Under a drone's lid, one lug at the bow and one at the stern hold the latches. 40 a year, one design for both ends.

Datum is the latch's axis, which runs fore and aft. The latch is a bought plunger with an M16 x 1.5 body, screwed into the lug. 26 mm above it, the bow lug also takes a reed switch with an M12 x 1 body and a lock nut 17 mm across the flats. Both bodies are stainless steel. The lug hangs from a square aluminium tube, 25.4 mm wide, whose underside is 44 mm above the datum and rises 3.5 degrees toward the craft's middle.

A fixed tab, 56 mm wide, stands 3 mm beyond the lug and receives the plunger. When the lid is knocked endways, the lug must meet that tab squarely and pass the blow on. Salt spray.

The lug is welded to an aluminium tube and threaded for two bodies, so it is a plain 5052 plate, 6.35 mm thick, cut by laser and then drilled and tapped. That thickness gives the M16 x 1.5 body four full turns.

The top edge is as wide as the tube, 25.4 mm, and cut at the tube's own 3.5 degrees. The weld gap is even and the lug still hangs upright. Downward it widens to 36 mm, which leaves more than 8 mm of metal on each side of the latch, and it ends 17 mm below the latch's axis with 8 mm corners.

In salt spray, stainless steel eats into aluminium threads and seizes there, so both bodies are screwed in with jointing paste.

Between the two threads stand 12 mm of plate. Both lugs get both threads: the stern one doesn't need the switch's, but one piece then serves either end.

The face is flat and free of bends, so a knock closes the 3 mm gap and the plate lands flat on the tab. The plunger lies along the blow and only slides 3 mm deeper into the tab's slot, so it takes none of it.

The model, in build123d:

```python
"""Latch lug. Hangs from the square tube (the starboard stringer), and carries a latch and, at the bow, the reed switch, sunk below the face. A knock on the lid's end sets it against its tab.

Heights count from the craft's underside, so the latch's axis, the datum, lies at x = 0, z = 766; y = 0 is the middle of the plate, and +x points to the craft's middle."""

from math import sqrt
from build123d import *

PLATE = 6.35
TOP, CROWN_R = 850, 2450
PANEL_T, CELL_T = 2, 0.5
LID_T = 4.5
ROOF_R = CROWN_R - PANEL_T - CELL_T
BOND = 3
STRINGER = 25.4
STRINGER_X = 150
LATCH_Z = 766
LUG_W = 36
SWITCH_Z = 792
CUT = Mode.SUBTRACT
SIDES = (1, -1)


def facing(origin, normal, x_dir=None):
    return Location(Plane(origin=origin, x_dir=x_dir, z_dir=normal))


def on_roof(x, y, drop=0):
    """A place under the lid's crown, looking down."""
    r = ROOF_R - LID_T - drop
    return facing((x, y, TOP - CROWN_R + sqrt(r * r - x * x)), (-x, 0, -sqrt(r * r - x * x)), (sqrt(r * r - x * x), 0, -x))


STRINGERS = [on_roof(s * STRINGER_X, 0, BOND + STRINGER / 2 + 0.03) for s in SIDES]

seat = (STRINGERS[1] * Pos(0, 0, STRINGER / 2)).position
lean = STRINGER_X / ROOF_R
with BuildPart() as lug:
    with BuildSketch(Plane.XZ) as outline:
        Polygon((-LUG_W / 2, LATCH_Z - 17), (LUG_W / 2, LATCH_Z - 17),
                *[(x, seat.Z + (x - STRINGER_X - seat.X) * lean) for x in (STRINGER / 2, -STRINGER / 2)], align=None)
        fillet(outline.vertices().group_by(Axis.Y)[0], 8)
        with Locations((0, LATCH_Z)):
            Circle(8, mode=CUT)
        with Locations((0, SWITCH_Z)):
            Circle(6, mode=CUT)
    extrude(amount=PLATE / 2, both=True)

result = lug.part
```
